A 1 kg power supply module slides into a cage until this part meets the cage's front face; a screw in the cage then holds it there.

Positions in mm: x right of the module's centre, y back from its front face, z up from its underside.

- Cage: front face at y 12, mouth edge at x 41, M3 screw at x 44.8, z 28.
- Module's front cap: steel side wall, x 39 to 40, with a slot from y 10.8 to 13.0 and z 22.8 to 33.2. The part comes out through it and stays on the cap for good. The cap is nickel-plated.
- Free room inside the wall: x 37 to 39, back to y 30.
- Outside, keep within x 50.
- Loads: 80 N when the module is pushed home; 10 N on the screw if the cabinet lies on its face. The module is pulled out only after the screw is undone.
- 20,000 a year.

A simple angle does this: a lug outside the wall and a foot inside it. It is 1 mm DC01 steel, stamped, tumbled, spot-welded to the cap and plated together with it, so the weld is covered too.

The lug is 10 mm high and leaves 0.2 mm to the slot above and below. Its rear face lies at y 12, on the cage. It reaches x 48.5, which leaves 2 mm of metal beyond the 3.4 mm screw hole. The 1 mm bend sits in the slot, and the foot runs back to y 25 flat against the wall, with room for the weld.

Pushing home loads the lug at the mouth's edge, 2.5 mm out from the middle of the foot's sheet: 80 x 2.5/(10 x 1²/6) = 120 N/mm². The hanging module gives 10 x 6.3/1.67 = 38 N/mm². Both stay below this steel's yield. A hard pull with the screw still in would bend the lug.

CAD program (CadQuery, mm):

```python
"""Side tab. Takes the cage's retaining screw."""

import cadquery as cq

WIDTH = 78
FRONT_T = 1
BEND_R = 1
CLEAR = 3.4
TAB_Y, TAB_Z, TAB_OUT, TAB_HOLE = 11, (23, 33), 8.5, 4.8
TAB_FOOT = 14  # welded to the inside of the cap

outside, root = WIDTH / 2 + FRONT_T, TAB_Y + BEND_R + FRONT_T
bend_x = WIDTH / 2 + BEND_R

tab = (
    cq.Workplane("XY", origin=(0, 0, TAB_Z[0]))
    .moveTo(outside + TAB_OUT, TAB_Y)
    .lineTo(bend_x, TAB_Y)
    .tangentArcPoint((WIDTH / 2 - FRONT_T, root), relative=False)
    .lineTo(WIDTH / 2 - FRONT_T, TAB_Y + TAB_FOOT)
    .lineTo(WIDTH / 2, TAB_Y + TAB_FOOT)
    .lineTo(WIDTH / 2, root)
    .tangentArcPoint((bend_x, TAB_Y + FRONT_T), relative=False)
    .lineTo(outside + TAB_OUT, TAB_Y + FRONT_T)
    .close()
    .extrude(TAB_Z[1] - TAB_Z[0])
    .edges("(>X and |Y) or (>Y and |X)")
    .fillet(1.5)
)

screw_hole = (
    cq.Workplane("XZ", origin=(outside + TAB_HOLE, 0, sum(TAB_Z) / 2))
    .circle(CLEAR / 2)
    .extrude(-(TAB_Y + 2 * FRONT_T))
)

result = tab.cut(screw_hole)
```
